The outer part of a mixer's rotary knob is what fingers grip and eyes read. It should feel cool and solid, and show its setting at a glance.

Heights are from the panel's top face, on the knob's axis.

- Panel: 1.5 mm thick, with a 15.5 mm hole. The potentiometer's body starts 4.5 mm below the top face.
- Inner core: a round plastic plug from height 0 to 10, 10.35 mm across at the bottom and 10.1 mm near the top. Two pegs on its upper end, 2.3 mm across and 1.8 mm high, lie at x ±2.69, y -1.55. The pointer belongs at +y.
- Next knob: 24.5 mm away, with 8 mm to stay clear between them.

A user may push down with 40 N. The core stays in for good. Make 36,000 a year.

Cool, solid feel calls for metal, and a round part in these numbers suits turning from bar. I use 6061-T6 aluminium, anodised.

The grip is 12.5 mm across and flares to a 14.5 mm skirt. The skirt reaches down through the panel's thickness, so only a narrow ring stays open round the knob; it keeps 0.5 mm to the hole and 10 mm to the next knob. The top stands 13.5 mm above the panel.

A 10.5 mm bore leaves a 1 mm wall and a thin glue gap round the core. It is 11.5 mm deep, so its floor rests on the core's end and passes a push straight down.

Two 2.5 mm holes in that floor take the pegs. At 2.2 mm deep they leave 1.3 mm under the top face. The pointer is a V groove 0.35 mm deep, running from 4 mm off the axis to the edge. It is milled square to the line through the peg holes, so that it agrees with the core.

CAD program (CadQuery, mm):

```python
"""Knob shell; z = 0 is the skirt's lower end, 1.5 mm below the panel's top face."""

import math

import cadquery as cq

KNOB_D = 12.5
KNOB_H = 15
KNOB_EDGE = 0.4
SKIRT_D, SKIRT_LAND, SKIRT_H = 14.5, 1, 3.5
INDEX_FROM, INDEX_DEPTH = 4, 0.35
KNOB_BORE, KNOB_BORE_DEPTH, LEAD_IN = 10.5, 11.5, 0.3
PEG_HOLE = 2.5
PEG_DEPTH = 2.2
PEGS = [(3.1 * math.cos(math.radians(angle)), 3.1 * math.sin(math.radians(angle))) for angle in (210, 330)]

r, skirt, bore = KNOB_D / 2, SKIRT_D / 2, KNOB_BORE / 2
shell = (
    cq.Workplane("XZ")
    .polyline([
        (bore + LEAD_IN, 0), (skirt, 0), (skirt, SKIRT_LAND), (r, SKIRT_H), (r, KNOB_H - KNOB_EDGE), (r - KNOB_EDGE, KNOB_H),
        (0, KNOB_H), (0, KNOB_BORE_DEPTH), (bore, KNOB_BORE_DEPTH), (bore, LEAD_IN),
    ])
    .close()
    .revolve(360, (0, 0, 0), (0, 1, 0))
)

index = cq.Workplane("XZ", origin=(0, INDEX_FROM, KNOB_H)).polygon(4, 2 * INDEX_DEPTH).extrude(-r)
index_end = cq.Solid.makeCone(0, INDEX_DEPTH, INDEX_DEPTH, pnt=cq.Vector(0, INDEX_FROM, KNOB_H - INDEX_DEPTH))
pegs = (
    cq.Workplane("XY", origin=(0, 0, KNOB_BORE_DEPTH))
    .pushPoints(PEGS)
    .circle(PEG_HOLE / 2)
    .extrude(PEG_DEPTH)
)

result = shell.cut(index).cut(cq.Workplane(obj=index_end)).cut(pegs)
```
